Design the large gear that turns the input of a robot's turret reducer. Datum is the free end face of the reducer's input hub, and its axis. The hub is 160 mm across with a 106 mm bore, and has six M8 threads on a 136 mm circle. A fixed cable sleeve, 100 mm across, runs through the middle and must not be touched.

The motor's pinion has 24 teeth, module 2.5, 20°, and lies 150 mm off the axis. Its teeth reach from 7 mm behind the datum to 21 mm beyond it. The motor gives 35 N m, 100 at peak, and the pair must reduce 4:1. Beyond the datum 25 mm is free. The gear runs in a closed, lubricated room at up to 600 rpm. Yearly need: 200.

Four to one on a 24-tooth pinion gives 96 teeth and a 240 mm pitch circle, which fits the 150 mm centres. At peak the tooth force is 100 / 0.030 = 3.3 kN. I make the face 24 mm wide, inside the pinion's length, and use 16MnCr5, case hardened for wear.

The blank is turned from a ring, drilled and hobbed. A recess 160 mm across and 4 mm deep centres it on the hub, and is ground after hardening so that the teeth run true to it. The flanks should be ground then too; hobbing alone leaves the distortion of hardening in them. A grinding wheel cannot leave a sharp inner corner, and a radius there would hold the gear off the hub. So the corner has a turned undercut, 1 mm wide and 0.3 mm deep in both wall and floor. Between it and the chamfer at the mouth, 2.5 mm of wall is left to centre the gear.

The bore is 108 mm, 4 mm clear of the sleeve all round. Six M8 screws carry 400 N m at peak, about 1 kN each. Their heads are sunk 9 mm, so nothing stands above the gear, which ends 20 mm beyond the hub.

The part in CadQuery (millimetres):

```python
"""J1 centre gear. z = 0 is its rear face, round the recess, and z runs away from the reducer; the end face of the hub lies at z = 4."""

import math
import cadquery as cq

CLEAR = {3: 3.4, 5: 5.5, 6: 6.6, 8: 9, 10: 11, 12: 13.5, 16: 17.5, 20: 22}
COUNTERBORE = {5: 10, 6: 11, 8: 15, 10: 18, 12: 20, 16: 26, 20: 33}
hub, bore = 160, 106
OUTPUT_RECESS = 4  # depth of the recess that centres the gear on the hub
UNDERCUT = (1, 0.3)  # width and depth, in both wall and floor of the recess, which are ground after hardening
module, wheel, width = 2.5, 96, 24
ring = (6, 8, 136)
BACKLASH = 0.1


def polar(radius, angle):
    return radius * math.cos(math.radians(angle)), radius * math.sin(math.radians(angle))


def tooth_gaps(module, teeth, width):
    """The gaps of an involute spur gear, 20 degrees, with a tooth on x."""
    pitch, base = module * teeth / 2, module * teeth / 2 * math.cos(math.radians(20))
    root, tip = pitch - 1.25 * module, pitch + 1.2 * module

    def involute(r):
        a = math.acos(base / r)
        return math.degrees(math.tan(a) - a)

    def half(r):
        return 90 / teeth + math.degrees(BACKLASH / 2 / pitch) + involute(r) - involute(pitch)

    radii = [root + (tip - root) * k / 4 for k in range(5)]
    gap = (
        cq.Workplane("XY")
        .spline([polar(r, -half(r)) for r in radii])
        .threePointArc((tip, 0), polar(tip, half(tip)))
        .spline([polar(r, half(r)) for r in radii[-2::-1]], includeCurrent=True)
        .threePointArc((root, 0), polar(root, -half(root)))
        .close()
        .extrude(width)
        .val()
    )
    return cq.Compound.makeCompound(
        [gap.rotate((0, 0, 0), (0, 0, 1), 360 / teeth * (k + 0.5)) for k in range(teeth)]
    )


def wheel_blank(tip, recess, bore, width, edge=0.5):
    """The turned blank, from the radii of its tip, recess and bore."""
    return (
        cq.Workplane("XZ")
        .polyline([
            (tip - edge, 0),
            (tip, edge),
            (tip, width - edge),
            (tip - edge, width),
            (bore + edge, width),
            (bore, width - edge),
            (bore, OUTPUT_RECESS + edge),
            (bore + edge, OUTPUT_RECESS),
            (recess, OUTPUT_RECESS),
            (recess, edge),
            (recess + edge, 0),
        ])
        .close()
        .revolve(360, (0, 0, 0), (0, 1, 0))
    )


def wheel_undercut(r):
    """The groove in the recess's corner, where the grinding wheel runs out and the hub's edge stands clear."""
    width, depth = UNDERCUT
    low, high = OUTPUT_RECESS - width, OUTPUT_RECESS + depth
    middle = depth * math.sqrt(0.5)
    return (
        cq.Workplane("XZ")
        .moveTo(r - width, low)
        .lineTo(r + depth, low)
        .lineTo(r + depth, OUTPUT_RECESS)
        .threePointArc((r + middle, OUTPUT_RECESS + middle), (r, high))
        .lineTo(r - width, high)
        .close()
        .revolve(360, (0, 0, 0), (0, 1, 0))
    )


count, thread, circle = ring

result = (
    wheel_blank(module * (wheel + 2) / 2, hub / 2, bore / 2 + 1, width)
    .cut(wheel_undercut(hub / 2))
    # gear screws
    .faces(">Z")
    .workplane(origin=(0, 0, 0))
    .polarArray(circle / 2, 180 / count, 360, count)
    .cboreHole(CLEAR[thread], COUNTERBORE[thread], thread + 1)
    .cut(tooth_gaps(module, wheel, width))
)
```
